Design the small gear that turns a 230 kg C-arm and its sleeve about a horizontal pivot. All positions count from the shoulder of the gearbox shaft.

- The shaft is 30 mm across and ends at 39.5 mm. Two opposite keys, 8 × 7 × 36, stand 3 mm proud of it.
- The mating wheel has 72 teeth of module 3, 20°, and a 222 mm tip diameter. Its teeth lie from 11 to 41 mm, at a centre distance of 138 mm.
- A casting's wall stands at 50 mm. Before it there must be room for a 3 mm washer, 40 mm across, and an M8 button head 4.4 mm high, which hold the gear on.
- Torque is 205 N m rated and 439 N m for 0.2 s at a hard stop, in both directions.
- The drive makes little more than one turn each way.
- Yearly need: 60.

Centre distance and wheel leave 2 × 138/3 − 72 = 20 teeth. They are 28 mm wide and sit from 12 to 40 mm, inside the wheel's face.

The shaft needs its full length for the keys, so a plain hub fills the first 12 mm. It is 50 mm across and laps the wheel's edge by 1 mm, where it clears the wheel's tips by 138 − 111 − 25 = 2 mm.

Peak tooth force is 439/0.030 = 14.6 kN. With a form factor of 0.32 the roots see 254 MPa rated and about 545 at peak. That calls for case-hardened 16MnCr5, hobbed, with the bore ground afterwards.

Both keyways are broached. If the keys share evenly, each side carries 439/0.015/(2 × 3 × 36) = 136 MPa at peak; one key alone would carry 271. Steel left over the keyway corners is 6.3 mm in the hub. At 40 mm overall, the gear stands 0.5 mm past the shaft so that the washer clamps it.

CAD program (build123d, mm):

```python
"""Propeller pinion."""

import math
from collections import namedtuple
from build123d import *

LEAD_IN = 0.8
MODULE, BACKLASH, PINION_W = 3, 0.15, 28
PROPELLER_PINION = 20
PINION_HUB_D = 50
KEY_W = 8
KEYWAY = 3.3
ShaftEnd = namedtuple("ShaftEnd", "d long key keys")
PROPELLER_END = ShaftEnd(30, 40, 36, 2)
Z = Vector(0, 0, 1)
BOTH = (1, -1)
ON = (Align.CENTER, Align.CENTER, Align.MIN)


def polar(radius, angle, z=None):
    flat = (radius * math.cos(math.radians(angle)), radius * math.sin(math.radians(angle)))
    return flat if z is None else Vector(*flat, z)


def gear_face(teeth):
    """An involute spur gear of 20 degrees, a tooth on +x."""
    pitch, pressure = MODULE * teeth / 2, math.radians(20)
    base, root, tip = pitch * math.cos(pressure), pitch - 1.25 * MODULE, pitch + MODULE

    def half_tooth(r):
        roll = math.acos(min(base / r, 1))
        return math.degrees((math.pi * MODULE / 2 - BACKLASH) / (2 * pitch) + math.tan(pressure) - pressure - math.tan(roll) + roll)

    low, edges = max(base, root), []
    for k in range(teeth):
        middle = 360 * k / teeth
        for side in BOTH:
            edges.append(Edge.make_three_point_arc(*(polar(r, middle + side * half_tooth(r)) for r in (low, (low + tip) / 2 - 0.4, tip))))
            if low > root:
                edges.append(Edge.make_line(*(polar(r, middle + side * half_tooth(r)) for r in (root, low))))
        edges.append(Edge.make_three_point_arc(*(polar(tip, middle + s * half_tooth(tip)) for s in (-1, 0, 1))))
        edges.append(Edge.make_line(polar(root, middle + half_tooth(root)), polar(root, middle + 360 / teeth - half_tooth(root))))
    return Face(Wire(edges))


teeth = PROPELLER_PINION
end = PROPELLER_END

with BuildPart() as pinion:
    extrude(Pos(0, 0, end.long - PINION_W) * gear_face(teeth), PINION_W, Z)
    if end.long > PINION_W:
        Cylinder(PINION_HUB_D / 2, end.long - PINION_W, align=ON)
    with BuildSketch():
        Circle(end.d / 2)
        with PolarLocations(0, end.keys):
            Rectangle(end.d / 2 + KEYWAY, KEY_W, align=(Align.MIN, Align.CENTER))
    extrude(amount=end.long, mode=Mode.SUBTRACT)
    with Locations(Plane.XY, Plane((0, 0, end.long), z_dir=-Z)):
        Cone(end.d / 2 + LEAD_IN, end.d / 2 - LEAD_IN, 2 * LEAD_IN, align=ON, mode=Mode.SUBTRACT)

result = pinion.part
```
